The robot's low nose is a bent 3 mm ABS hood that slides 4 mm back when it touches something. Its left end is open. Close it, and hide the joint between nose and body from the side.

Zero is the hood's lower front corner, on the plane of its end; y runs back, z up. The hood's front is 37 high, its top then climbs at 30 degrees to y = 175, z = 138, and its lower lip runs 24 back. The body's side wall is 1 mm inboard of your plane at z = 0 and leans away from it by 1 degree, to 3.6 mm at z = 148; its front corner curves from y = 125 to y = 200. A block 64 long and 20 high, at y = 51 to 115 and z = 22 to 42, is bonded to your inner face and holds the nose up. A foot may press on the front edge with 200 N. Stay above z = 0. Black, 100 a year.

The piece is flat on the side that meets hood and body, so it is routed from 12 mm ABS plate and painted. ABS bonds well to the hood, and a plate needs no tool.

The outline follows the hood: up the front, with 13 mm corners, then along the 30 degree slope. It closes in a round end of 74 mm radius, tangent to the slope and the bottom edge. That end reaches y = 286, 86 mm past the body's corner, so the joint stays hidden through the full 4 mm stroke.

The foot's load passes through the block's bond. 200 N about 83 mm ahead of its middle twists a 64 x 20 area, with a peak near 1.3 MPa, which is low for a structural adhesive. The thickness keeps that area flat and leaves room for a 5 mm radius on the outer edge, where legs and bags rub. A 70 x 10 slot, 3 mm deep, marks the outside near the rear.

The model, in build123d:

```python
"""Left cheek."""

import math
from build123d import *

def sin(degrees):
    return math.sin(math.radians(degrees))


def cos(degrees):
    return math.cos(math.radians(degrees))


def tan(degrees):
    return math.tan(math.radians(degrees))


SKIRT_Z = 30
NOSE_Y = -405
NOSE_SLOPE = 30
NOSE_TIP_R = 13
CHEEK_T, CHEEK_R, CHEEK_Y, CHEEK_EDGE = 12, 74, -193, 5
CHEEK_SLOT, CHEEK_SLOT_Y, CHEEK_SLOT_Z = (70, 10, 3), -180, 121
HOOD_LIP = 24
NOSE_L = CHEEK_Y - NOSE_Y
NOSE_TIP_H = CHEEK_R + CHEEK_R / cos(NOSE_SLOPE) - NOSE_L * tan(NOSE_SLOPE)
SLOPE_L = (NOSE_L - CHEEK_R * sin(NOSE_SLOPE)) / cos(NOSE_SLOPE)


def nose_line(out, up):
    """The nose from the side: down the slope, round the tip and back along the lip; out beyond the hood's face."""
    start = (up * cos(NOSE_SLOPE) - out * sin(NOSE_SLOPE), NOSE_TIP_H + up * sin(NOSE_SLOPE) + out * cos(NOSE_SLOPE))
    return [start, (-out, NOSE_TIP_H + out * tan(45 - NOSE_SLOPE / 2)), (-out, -out), (HOOD_LIP, -out)]


def cheek_outline():
    start, tip, low, _ = nose_line(0, SLOPE_L)
    with BuildSketch() as outline:
        with BuildLine():
            FilletPolyline(start, tip, low, (NOSE_L, 0), radius=NOSE_TIP_R)
            ThreePointArc((NOSE_L, 0), (NOSE_L + CHEEK_R, CHEEK_R), start)
        make_face()
    return outline.sketch


def cheek_slot():
    with BuildSketch() as slot:
        with Locations((CHEEK_SLOT_Y - NOSE_Y, CHEEK_SLOT_Z - SKIRT_Z)):
            SlotOverall(*CHEEK_SLOT[:2])
    return slot.sketch


side = 1

with BuildPart() as plate:
    with BuildSketch(Plane.YZ):
        add(cheek_outline())
    extrude(amount=CHEEK_T, dir=(side, 0, 0))
    fillet(plate.edges().group_by(Axis.X)[-1 if side > 0 else 0], CHEEK_EDGE)
    with BuildSketch(Plane.YZ.offset(side * CHEEK_T)):
        add(cheek_slot())
    extrude(amount=CHEEK_SLOT[2], both=True, mode=Mode.SUBTRACT)

result = plate.part
```
